This ring forms the leading edge of a thruster's duct and closes the hollow in the duct's wall. z runs along the flow from the inlet plane; radii are from the axis.

- The duct ends at z = 3, where its wall runs from radius 40.2 (still flaring) to 48.5, with four flats 14 mm wide at radius 48.
- The hollow there runs from radius 41.7 to 46.2 and is more than 4 mm deep. At the four flats it is cut off straight, 44.6 mm from the axis.
- Four arms, in line with the flats, have tips 8 mm wide that reach radius 44.4 and start at z = 2. The ring is bonded to the duct first; the tips then slide in through it from the inlet side, so their way must be open from z = 0.
- Water enters at about 3 m/s, and leaves this way when the thruster reverses.
- Sea water to 300 m, flooded on all sides.
- 320 a year.

Water turns into the duct over this edge, so it has to be round. In its 3 mm of height the ring takes a 6 mm radius toward the throat and 3 mm outside. Together they leave almost no flat on the edge, and the inner curve runs on into the duct's flare.

Four curved tongues, 4 mm long, enter the hollow and centre the ring for bonding, with 0.2 to 0.4 mm for adhesive. They stop 13 mm to each side of an arm's middle, because the hollow is cut off straight there.

Notches 8.8 mm wide, out to radius 44.7, clear the arms' tips by 0.4 mm at the sides and 0.3 mm at the end. The outer skin runs on past them, so the ring stays in one piece.

Printed PA12 gives tongues, notches and curves without a tool. The ring floods, so it carries no sea pressure.

CAD program (FreeCAD, mm):

```python
"""Duct lip."""

import math

import FreeCAD as App
import Part
from FreeCAD import Vector

DUCT_R = 48.5
THROAT_R = 39
THROAT_Z = 24
LIP_T = 3
ARM_TIP_R = 44.4
ARM_TIP_W = 8
PANEL_R = 48
PANEL_L = 18


def annulus(radii, z):
    base = Vector(0, 0, z[0])
    height = z[1] - z[0]
    return Part.makeCylinder(radii[1], height, base).cut(Part.makeCylinder(radii[0], height, base))


def block(x, y, z):
    """A box between two values on each axis."""
    return Part.makeBox(x[1] - x[0], y[1] - y[0], z[1] - z[0], Vector(x[0], y[0], z[0]))


ARM_ANGLES = (0, 90, 180, 270)


def at_arms(shape):
    """A copy of the shape at each arm."""
    return [shape.rotated(Vector(0, 0, 0), Vector(0, 0, 1), angle) for angle in ARM_ANGLES]


def duct_ring():
    """The ring up to LIP_T, with a flat panel for each arm's screw."""
    # The inlet round is tangent to the bottom and to the slightly leaning throat wall
    inlet_r = 6
    lean = math.atan2(0.4, THROAT_Z)
    inlet_x = THROAT_R + 0.4 + inlet_r * math.tan(math.pi / 4 - lean / 2)

    def inlet(angle):
        return Vector(inlet_x - inlet_r * math.cos(angle), 0, inlet_r - inlet_r * math.sin(angle))

    top_angle = math.asin((inlet_r - LIP_T) / inlet_r)
    inner_top = inlet(top_angle)
    inner_mid = inlet((top_angle + math.pi / 2) / 2)
    inner_bottom = Vector(inlet_x, 0, 0)

    # The outer round ends at the top of this slice, so its radius is LIP_T
    outer_bottom = Vector(DUCT_R - LIP_T, 0, 0)
    outer_mid = Vector(DUCT_R - LIP_T + LIP_T * math.sqrt(0.5), 0, LIP_T - LIP_T * math.sqrt(0.5))
    outer_top = Vector(DUCT_R, 0, LIP_T)

    section = Part.Wire([
        Part.LineSegment(inner_bottom, outer_bottom).toShape(),
        Part.Arc(outer_bottom, outer_mid, outer_top).toShape(),
        Part.LineSegment(outer_top, inner_top).toShape(),
        Part.Arc(inner_top, inner_mid, inner_bottom).toShape(),
    ])
    ring = Part.Face(section).revolve(Vector(0, 0, 0), Vector(0, 0, 1), 360)
    return ring.cut(at_arms(block((PANEL_R, DUCT_R + 1), (-10, 10), (-1, PANEL_L))))


part = annulus((41.9, 45.8), (LIP_T, LIP_T + 4))
part = part.cut(at_arms(block((THROAT_R - 2, DUCT_R), (-13, 13), (0, LIP_T + 5))))
part = part.fuse(duct_ring()).removeSplitter()
part = part.cut(at_arms(block((THROAT_R - 2, ARM_TIP_R + 0.3), (-ARM_TIP_W / 2 - 0.4, ARM_TIP_W / 2 + 0.4), (-1, LIP_T + 1))))

result = part.removeSplitter()
Part.show(result)
```
